An obstacle camera on a truck's sensor head has to look 30° down at the path. Design its mount; we need 300 a year.

It goes on a vertical 3 mm steel front. Datum: two 4.5 mm holes in that front, 36 apart, with screws that come from behind, where nobody can hold a nut in front of them. A 15 mm cable hole lies 49 above them, and the camera's axis should pass through it. The camera weighs 0.42 kg and is 116 wide and 48 deep. Its flat back has two M4 threads 90 apart with a 12 mm plug midway; the body reaches 16 below and 40 above that line. A lid overhangs part of the camera, 91 above the datum. The truck shakes on rough joints, and the aim must hold.

One bend of 30° sets the aim, so there is no joint that could slip. The bracket is laser-cut from 4 mm S235, 110 wide, and bent once.

The foot lies flat on the front, and the leaf above leans forward by 30°. The foot's two holes are tapped M4, 17 below the bend, because the screws come from behind and no nut can be held. 4 mm of steel gives nearly six turns of thread.

The camera's holes are 25 up the leaf from the bend. There the axis, followed back, meets the front 17 + 29 + 3 = 49 above the screws, in line with the cable hole. A 15 mm hole in the middle lets the plug through, between two 4.5 holes 90 apart.

The leaf is 50 long and supports the camera's back on both sides of its screws. The camera's top stays about 18 mm under the lid.

CAD program (OpenSCAD, mm):

```openscad
/* Camera bracket. The origin is the bend on its front face, midway across: 17 above the datum holes and 4 ahead of the steel front.
x runs back toward that front, z up. */

$fn = 96;
eps = 0.01;

SIDES = [-1, 1];
HEAD_PITCH = 30;
SEAT_T = 4;
SEAT_FOOT = 26;
SEAT_SCREW_DROP = 17;
SEAT_SCREW_D = 4;
CAMERA_WIDTH = 110;
CAMERA_RISE = 25;
CAMERA_SCREWS = 90;
CAMERA_SCREW_D = 4.5;
CAMERA_HOLE_D = 15;
SMALL_SCREWS = 36;

function arc(centre, r, from, to, steps = 8) =
    [for (i = [0:steps])
        let (a = from + (to - from) * i / steps)
        centre + r * [cos(a), sin(a)]];

// Section of bent sheet: the front face passes through the origin, r is the inside radius.
module bent(rise, foot, t, r) {
    top = 2 * rise * [-sin(HEAD_PITCH), cos(HEAD_PITCH)];
    centre = [-r, -r * tan(HEAD_PITCH / 2)];
    polygon(concat(
        [top],
        arc(centre, r, HEAD_PITCH, 0),
        [[0, -foot], [t, -foot]],
        arc(centre, r + t, 0, HEAD_PITCH),
        [top + t * [cos(HEAD_PITCH), sin(HEAD_PITCH)]]
    ));
}

// Hole through the sheet, from its front face aft.
module hole(y, z, d) {
    translate([-eps, y, z])
        rotate([0, 90, 0])
            cylinder(d = d, h = SEAT_T + 2 * eps);
}

module pitched_bracket(width, rise) {
    difference() {
        rotate([90, 0, 0])
            linear_extrude(width, center = true)
                bent(rise, SEAT_FOOT, SEAT_T, SEAT_T);
        for (i = SIDES)
            hole(i * SMALL_SCREWS / 2, -SEAT_SCREW_DROP, SEAT_SCREW_D);
    }
}

difference() {
    pitched_bracket(CAMERA_WIDTH, CAMERA_RISE);
    rotate([0, -HEAD_PITCH, 0]) {
        for (i = SIDES)
            hole(i * CAMERA_SCREWS / 2, CAMERA_RISE, CAMERA_SCREW_D);
        hole(0, CAMERA_RISE, CAMERA_HOLE_D);
    }
}
```
